Left side of the lower of two stacked battery modules. Datum in mm: outer face x = 0 (inward positive), mid-depth y = 0 (front negative), underside z = 0.

- Module 575 deep, 312 high; the front opening begins at x = 31.
- Foot nuts M12 (hole 14.8) below at x 15.5, y ±270. At the same points on top, pins of 13.8 (front) and 10.8 (rear) need 0.5 play all round. Clinch nut M6 (hole 8.7) on top at x 15.5, y −246.
- A 3 mm plate with a 14.8 hole is welded inside at each foot and pin hole; the lower ones carry the foot nuts.
- Two grips at y ±175, z 125: collar 93.6 x 53.6, four 6.4 bosses at ±55, ±29 from its middle. Each lifts 210 N.
- M20 cable entry at y −257.5, z 200.
- M5 flap pivot, along x, seated at x = 31, y −277.5, z 45.5.
- Three floor beams rest on its lower edge at z 1.5.
- 1.2 kN from above; dry room; 10,000 a year.

One sheet can be wall, posts and ledges together, so I cut it by laser from 1.5 mm DC01, fold it and powder-coat it after welding. Front and rear edges fold in by 31 mm and back by 18 mm. That makes a post at each end and gives the flap's pivot a face to seat on. Half of the 1.2 kN on one post's two folded faces, about 63 mm2 beside the 5.5 mm pivot hole, is 10 MPa.

Top and bottom fold in by 31 mm too, and these flanges run on over the post ends, where feet and pins need their holes. The 3 mm plates welded in there lead the load into the posts. The floor beams lie on the lower flange. A 0.2 mm gap at each post end is left for welding, and 4 mm reliefs keep the folds from meeting.

The grip openings are 94.1 x 54.1 mm, 0.25 mm clear of the collar all round, so the collar bears on the sheet's edge when lifted. The boss holes are 7.5 mm, loose enough that the bosses take no load.

The model, in FreeCAD:

```python
"""Lower left wall."""

import FreeCAD as App
import Part
from FreeCAD import Vector

DEPTH = 575
MODULE_H = 312
FRONT_Y = -DEPTH / 2
SHEET = 1.5
RELIEF = 4  # corner relief, from the outside of a fold
SEAM = 0.2  # welding gap at a folded corner
POST_W = 31
POST_D = 18
FLAP_Z = 23.5
PIVOT_BACK = 10
PIVOT_UP = 22
PIVOT_Y, PIVOT_Z = FRONT_Y + PIVOT_BACK, FLAP_Z + PIVOT_UP
PIVOT_M = 5
GRIP_Y = 175
GRIP_Z = 125
GRIP_MOUTH = (90, 50)
GRIP_WALL = 1.8
GRIP_BOSS_HOLE = 7.5
GRIP_SCREWS = [(x, y) for x in (-55, 55) for y in (-29, 29)]
GRIP_CUT, GRIP_CUT_R = [side + 2 * GRIP_WALL + 0.5 for side in GRIP_MOUTH], 6
SIDE_ENTRY_Y, SIDE_ENTRY_Z = FRONT_Y + 30, 200
SIDE_ENTRY_D = 20.2  # gland hole M20
FOOT_Y = 270
CORNER_HOLE = 14.8
KEY_HOLE = 11.8
TIE_SCREW_Y = -246  # a screw M6 behind the flap draws the two modules together here
CLINCH = {3: (4.2, 6.3, 1.5), 4: (5.4, 7.9, 2), 5: (6.4, 8.7, 2), 6: (8.7, 11, 4)}  # hole, body, height
CLEAR = {3: 3.4, 4: 4.5, 5: 5.5, 6: 6.6, 8: 9, 10: 11}

X, Z = Vector(1, 0, 0), Vector(0, 0, 1)


def block(x0, x1, y0, y1, z0, z1):
    """A box between its faces."""
    return Part.makeBox(x1 - x0, y1 - y0, z1 - z0, Vector(x0, y0, z0))


def hole(start, way, d):
    """A drill through one sheet."""
    return Part.makeCylinder(d / 2, SHEET, start, way)


h, y = MODULE_H, DEPTH / 2

# web and posts, bent about z
low, high = SHEET + SEAM, h - SHEET - SEAM
posts = block(0, POST_W, -y, y, low, high)
posts = posts.makeFillet(2 * SHEET, [e for e in posts.Edges if e.BoundBox.ZLength > 1])
inside = block(SHEET, POST_W - SHEET, SHEET - y, y - SHEET, low, high)
inside = inside.makeFillet(SHEET, [e for e in inside.Edges if e.BoundBox.ZLength > 1])
posts = posts.cut(inside)
posts = posts.cut(block(POST_W / 2, POST_W, POST_D - y, y - POST_D, low, high))
for z in (0, h - RELIEF):
    posts = posts.cut(block(0, RELIEF, -y, y, z, z + RELIEF))

# web and flanges, bent about y
flanges = block(0, POST_W, RELIEF - y, y - RELIEF, 0, h)
flanges = flanges.makeFillet(
    2 * SHEET, [e for e in flanges.Edges if e.BoundBox.YLength > 1 and e.CenterOfMass.x < POST_W / 2]
)
inside = block(SHEET, POST_W, RELIEF - y, y - RELIEF, SHEET, h - SHEET)
inside = inside.makeFillet(
    SHEET, [e for e in inside.Edges if e.BoundBox.YLength > 1 and e.CenterOfMass.x < POST_W / 2]
)
flanges = flanges.cut(inside)

wall = posts.fuse(flanges)
for z in (0, h - SHEET):  # the flanges run on over the posts
    wall = wall.fuse(block(RELIEF, POST_W, -y, y, z, z + SHEET))
wall = wall.removeSplitter()

cuts = []
for grip_y in (-GRIP_Y, GRIP_Y):
    w, d = GRIP_CUT
    mouth = block(0, SHEET, grip_y - w / 2, grip_y + w / 2, GRIP_Z - d / 2, GRIP_Z + d / 2)
    cuts.append(mouth.makeFillet(GRIP_CUT_R, [e for e in mouth.Edges if e.BoundBox.XLength > 1]))
    for u, v in GRIP_SCREWS:
        cuts.append(hole(Vector(0, grip_y + u, GRIP_Z + v), X, GRIP_BOSS_HOLE))
cuts.append(hole(Vector(0, SIDE_ENTRY_Y, SIDE_ENTRY_Z), X, SIDE_ENTRY_D))
cuts.append(hole(Vector(POST_W - SHEET, PIVOT_Y, PIVOT_Z), X, CLEAR[PIVOT_M]))
for v in (-FOOT_Y, FOOT_Y):
    cuts.append(hole(Vector(POST_W / 2, v, 0), Z, CORNER_HOLE))
seam = {-FOOT_Y: CORNER_HOLE, FOOT_Y: KEY_HOLE, TIE_SCREW_Y: CLINCH[6][0]}
for v, d in seam.items():
    cuts.append(hole(Vector(POST_W / 2, v, h - SHEET), Z, d))

result = wall.cut(cuts).removeSplitter()
Part.show(result)
```
